- 3,000 a year of the left outer wall of a bench-top CO2 incubator, 905 mm high and 625 mm deep.
- Datum: y back from the front face, z up from the bench, x from the middle. Outer face at x −385, lower edge at z 25.
- Front frame: its side return lies against the inner face, with M5 nuts for the outer door's hinges at y 15, z 112, 152, 810 and 850, and a screw point at y 15, z 482.
- Top cover: lies between the side walls, underside at z 904, and runs back past y 625. Screw points at y 20 and 312, z 890.
- Two rear panels lie on the plane y 625, with screws at x −373, z 60, 410, 750, 785 and 875.
- Base, deck and bulkhead join the inner face.
- The door's cable conduit enters through a bush for a 22 mm hole at y 62, z 45.
- Load: half of 134 kg, 660 N, down to the base.
- Wiped with 70 % ethanol.

The load is small: 660 N over about 624 mm² of section, measured through the conduit hole, is 1 N/mm². A wall this thin buckles long before it yields: a flat steel sheet 1 mm thick and 623 mm wide, held along its edges, does so at about 2 N/mm². That is nearly twice the stress, and the welded bulkhead stiffens the wall further. So 1 mm galvanised sheet is enough, laser-cut, brushed, folded once, welded to base, deck and bulkhead and powder-coated. Left square, the cut edges would be sharp to hands that lift or wipe the cabinet. So the flat blank is brushed on both faces, which rounds its cut edges to a radius of 0.2 mm before folding and coating. The program leaves out this small rounding.

The rear edge is folded in by 22 mm. That makes the seat for both rear panels, with 3.2 mm pilot holes for 4.2 mm tapping screws. This fold stops at z 903, 1 mm under the top cover, which has to pass over it towards the rear. The skin itself runs up to z 905 and hides the cover's edge.

The hinge holes are plain, 5.5 mm. The M5 screws pass through them into the frame's nuts, so the door hangs on the frame and the thin skin is only clamped between. Frame and top cover are held through 4.5 mm holes.

The conduit hole is 22 mm, to suit its bush.

The part in OpenSCAD (millimetres):

```openscad
// Left side. Its cut edges are brushed to 0.2 before folding and coating, and drawn square.

$fn = 96;

W = 770;
D = 625;
H = 905;
FOOT_H = 25;
T = 1;
X = W / 2;
PILOT = 3.2;
CLEAR = 4.5;
PLUG = 5.5;
TOP_SCREWS = [[20, 890], [312, 890]];
FRAME_SCREW = [15, 482];
CONDUIT_HOLE = [62, 45];
HINGE_Z = [132, 830];
HINGE_PITCH = 40;
HINGE_HOLE_Y = 17.5;
PIVOT = [-397, -2.5];
HINGE_HOLES = [for (z = HINGE_Z, s = [-1, 1]) [PIVOT[1] + HINGE_HOLE_Y, z + s * HINGE_PITCH / 2]];
PANEL_SCREWS = [for (z = [785, 875]) [-373, z]];
COVER_SCREWS = [for (z = [60, 410, 750]) [-373, z]];
FLANGE = 22;

function arc(c, r, a0, a1, n = 24) =
    [for (i = [0 : n]) let (a = a0 + (a1 - a0) * i / n) c + r * [cos(a), sin(a)]];

// Holes through the side wall, at [y, z].
module side_holes(d, at, reach = 4) {
    for (p = at)
        translate([-X + T / 2, p[0], p[1]])
            rotate([0, 90, 0])
                cylinder(d = d, h = 2 * reach, center = true);
}

// Holes through the rear flange, at [x, z].
module flange_holes(d, at, reach = 4) {
    for (p = at)
        translate([p[0], D, p[1]])
            rotate([90, 0, 0])
                cylinder(d = d, h = 2 * reach, center = true);
}

// Side wall and rear flange, folded with an inside radius of one thickness.
module bent() {
    bend = [-X + 2 * T, D - 2 * T];
    translate([0, 0, FOOT_H])
        linear_extrude(H - 2 * T - FOOT_H)
            polygon(concat(
                [[-X, 0]],
                arc(bend, 2 * T, 180, 90),
                [[-X + FLANGE, D], [-X + FLANGE, D - T]],
                arc(bend, T, 90, 180),
                [[-X + T, 0]]
            ));
}

difference() {
    union() {
        bent();
        translate([-X, 0, FOOT_H])
            cube([T, D - 2 * T, H - FOOT_H]);
    }
    side_holes(CLEAR, concat(TOP_SCREWS, [FRAME_SCREW]));
    side_holes(PLUG, HINGE_HOLES);
    side_holes(22, [CONDUIT_HOLE]);
    flange_holes(PILOT, concat(PANEL_SCREWS, COVER_SCREWS));
}
```
